- A mounting screw sits deep behind cables. This part leads a long hexagon key to it and keeps the cables out of the key's way.
- Datum: the screw's axis, where it meets the front of a 5 mm back plate.
- The M4 screw has a 7 mm head on the plate's front, and must be free to draw back 12.5 mm toward the user.
- A plastic key guide with a 7.46 mm spigot goes into the front end.
- The plate has clearance holes for M3 at 5 mm left and 6 mm right of the axis, both 9 mm below it.
- A flat cable, 7.6 mm wide, crosses 65 mm in front of the plate, 10.5 mm below the axis. It then turns back 10.7 mm to the left of it. A second one, as wide, crosses 16.5 mm below the axis and turns back 8.5 mm to the left of it.
- Make 1,200 a year.

The key's way is straight and the outside can stay the same all along, so a sawn length of 6063 extrusion does the job. Only the holes and a rounding at the front end remain to be made.

The post is 60 mm long, which ends it just behind the crossing flat cables. A 7.5 mm hole runs through it. That passes the 7 mm screw head as it draws back, guides the key, and takes the key guide's spigot at the front.

The section is 19 × 21 mm. It reaches 9 mm to the left, short of the upper cable's return, and 13 mm down, where two M3 threads, 8 mm deep, match the plate's holes. The lower cable returns just under the rounded lower left edge. About 5 mm of metal stays between them and the key's way. All long edges are rounded, the upper two to 7 mm, so the cables meet no sharp corner along the post. Both flat cables also turn round the left corner of the front end. Sharp sawn edges would leave them less than 1 mm to spare there, the lower one all but touching, so the outer edges of that end are rounded to 1 mm. The lower cable still passes close enough to touch, but then it meets a round edge. The hole's mouth stays as it is, since the key guide seats there.

CAD program (FreeCAD, mm):

```python
"""Cable post, drawn where it sits in the machine: the mounting screw is the second of GANTRY_SCREWS, and its axis meets the plate's front at x = 40, y = 38, z = 183; y runs toward the plate, z up."""

import FreeCAD as App
import Part
from FreeCAD import Vector

PLATE_Y = (38, 43)
KEY_D = 7.5  # way for the key that reaches a gantry screw
GANTRY_SCREWS = [(-38.5, 88.5), (40, 183), (-56, 153), (89.6, 96.5)]
POST_X, POST_Z, POST_FRONT, POST_SCREWS = (31, 50), (170, 191), -22, [(35, 174), (46, 174)]
PITCH = {1.6: 0.35, 2: 0.4, 2.5: 0.45, 3: 0.5, 4: 0.7, 5: 0.8, 13.157: 1.337}
FORWARD = Vector(0, -1, 0)


def pilot(d, depth):
    """Diameter and full depth of the drill that goes ahead of a tap."""
    return round((d - PITCH[d]) * 20) / 20, depth + 2 * PITCH[d]


def tapped(at, along, d, depth):
    """A hole as the tools leave it; it ends in the drill's point."""
    pilot_d, pilot_depth = pilot(d, depth)
    thread = Part.makeCylinder(d / 2, depth, at, along)
    drill = Part.makeCylinder(pilot_d / 2, pilot_depth - depth, at + along * depth, along)
    point = Part.makeCone(pilot_d / 2, 0, 0.3 * pilot_d, at + along * pilot_depth, along)
    return thread.fuse([drill, point])


CABLE_POST_HOLES = [
    Part.makeCylinder(
        KEY_D / 2,
        PLATE_Y[0] - POST_FRONT,
        Vector(GANTRY_SCREWS[1][0], PLATE_Y[0], GANTRY_SCREWS[1][1]),
        FORWARD,
    ),
    *[tapped(Vector(x, PLATE_Y[0], z), FORWARD, 3, 8) for x, z in POST_SCREWS],
]

post = Part.makeBox(
    POST_X[1] - POST_X[0],
    PLATE_Y[0] - POST_FRONT,
    POST_Z[1] - POST_Z[0],
    Vector(POST_X[0], POST_FRONT, POST_Z[0]),
)
bottom = [e for e in post.Edges if e.BoundBox.YLength > 1 and e.CenterOfMass.z < POST_Z[0] + 0.01]
post = post.makeFillet(2, bottom)
top = [e for e in post.Edges if e.BoundBox.YLength > 1 and e.CenterOfMass.z > POST_Z[1] - 0.01]
post = post.makeFillet(7, top)

# flat cables turn round the front end; the hole comes after, and keeps its mouth for the key guide
front = [e for e in post.Edges if e.CenterOfMass.y < POST_FRONT + 0.01]
post = post.makeFillet(1, front)
post = post.cut(CABLE_POST_HOLES)

result = post
Part.show(result)
```
